Design the piece that hangs a dust outlet under the floor of a grinding machine.
- The outlet is a steel tube 76.1 mm outside and 70 mm long, lying level along the machine. A hose is pushed 30 mm over each end.
- The tube's axis is 126 mm below the underside of the chassis floor, which is 3 mm steel sheet.
- A 40 mm cross tube passes beneath. Its top is 50 mm below the outlet's axis.
- The vacuum hose may tug with 200 N along the tube.
- Dust, slurry and splashes.
- 300 a year, two per machine.

Both hose ends must stay free, so the tube can only be held in its middle 10 mm. That asks for a thin upright plate: 6 mm mild steel, laser-cut, with the tube welded through it and its top edge welded to the floor. It leaves 32 mm of tube on each side.

The plate is 96 mm wide. Its 76.4 mm hole lets the tube slide in, and 9.8 mm of steel remains at each side. It ends 48 mm below the axis, 2 mm clear of the cross tube, and its lower corners are rounded to 40 mm, roughly following the hole.

The tug bends it most at the floor: 200 N × 126 mm / 576 mm³ = 44 MPa, so it needs no rib or fold.

CAD program (CadQuery, mm):

```python
"""Outlet lug. It hangs a dust outlet under the floor. Drawn lying flat: the origin is on the outlet's axis, y points up to the floor, and z runs along the tube"""

import cadquery as cq

PORT_D = 76.1
SHEET = 3
FLOOR_Z = 444
OUTLET_Z = 315
OUTLET_LUG_W = 96
OUTLET_LUG_T = 6

lug = (
    cq.Workplane("XY")
    .moveTo(0, -OUTLET_LUG_W / 2)
    .rect(OUTLET_LUG_W, FLOOR_Z - SHEET - OUTLET_Z + OUTLET_LUG_W / 2, centered=(True, False))
    .extrude(OUTLET_LUG_T)
    .edges("|Z")
    .edges("<Y")
    .fillet(40)
    .faces(">Z")
    .workplane(origin=(0, 0, 0))
    .hole(PORT_D + 0.3)
)

result = lug
```
